Datum: floor under the robot's middle; y rearward.
- Keeps dust and lint out of the air that a small fan draws into a fog chamber, and closes the gap between an air duct and the cover behind it.
- Duct: ends at y 401 in a flat face, x −80 to 92, z 843 to 888. Its opening is x −77 to 89, z 846 to 876.
- Cover: inner face at y 407, flat up to z 879, with three slots 150 × 7 at z 851, 862 and 873, centred on x 0.
- The cover comes off rearward and goes back on without adjustment; its position varies by a millimetre or so.
- The fan is weak, 4 W, so resistance must be low.
- Damp air with traces of disinfectant.
- 150 a year.

Filter and seal can be one pad. Coarse open-cell foam lets a weak fan breathe and still stops lint. It is also soft enough to fill the gap.

The gap is 6 mm and the pad is 8 mm thick when free, so the cover squeezes it by a quarter. If the cover sits a millimetre further out, the pad still touches it. But coarse open-cell foam doesn't seal sideways. Left bare, the squeezed pad's edges would offer 2 × (172 + 36) × 6 = 2500 mm², against 3 × 150 × 7 = 3150 mm² of slots, and from an edge the air would have only 3 mm of foam to cross to the duct's opening. A bare pad would keep lint out but not close the gap: a large share of the air would come from inside the cover. So all four edges are sealed with soft silicone sealant, worked about 1 mm deep into the cells and wiped flush, so that it yields with the foam. It cures before the pad is fitted. This sealed rim lies clear of the duct's opening and of the slots, so it narrows neither.

The pad laps the duct's opening by 3 mm all round, which makes it 172 × 36 mm with R4 corners, and covers all three slots. It is bonded to the duct's end all round with the same sealant, since other glues hardly hold on cured silicone, so it stays on the duct when the cover comes off and can be cleaned there. The shape is a plain block, laser cut from sheet.

The model, in build123d:

```python
"""Intake filter. Coarse open-cell foam, drawn free; the cover squeezes it by a quarter."""

from build123d import *

WALL = 3  # every vacuum-formed cover
UPPER_Z = 753
CHAMBER = (184, 204, 82)
GASKET_SQUEEZED = 2
HOOD_Z = UPPER_Z + WALL + GASKET_SQUEEZED
HOOD_TOP = HOOD_Z + CHAMBER[2] + WALL
INTAKE_X = (-80, 44, 92)
INTAKE_Y = (364, 401)
INTAKE_PAD = (36, 8)


def rounded(w, h, r, at=(0, 0)):
    with BuildSketch(mode=Mode.PRIVATE) as face, Locations(at):
        RectangleRounded(w, h, r)
    return face.sketch


def intake_mouth(inset=0.0):
    return rounded(INTAKE_X[2] - INTAKE_X[0] - 2 * inset, INTAKE_PAD[0] - 2 * inset, 4 - inset, ((INTAKE_X[0] + INTAKE_X[2]) / 2, HOOD_TOP + INTAKE_PAD[0] / 2))


# Its four edges are sealed with soft silicone, about 1 deep in the cells and flush; this isn't drawn
with BuildPart() as pad:
    extrude(Plane.XZ.offset(-INTAKE_Y[1]) * intake_mouth(), amount=INTAKE_PAD[1], dir=(0, 1, 0))

result = pad.part
```
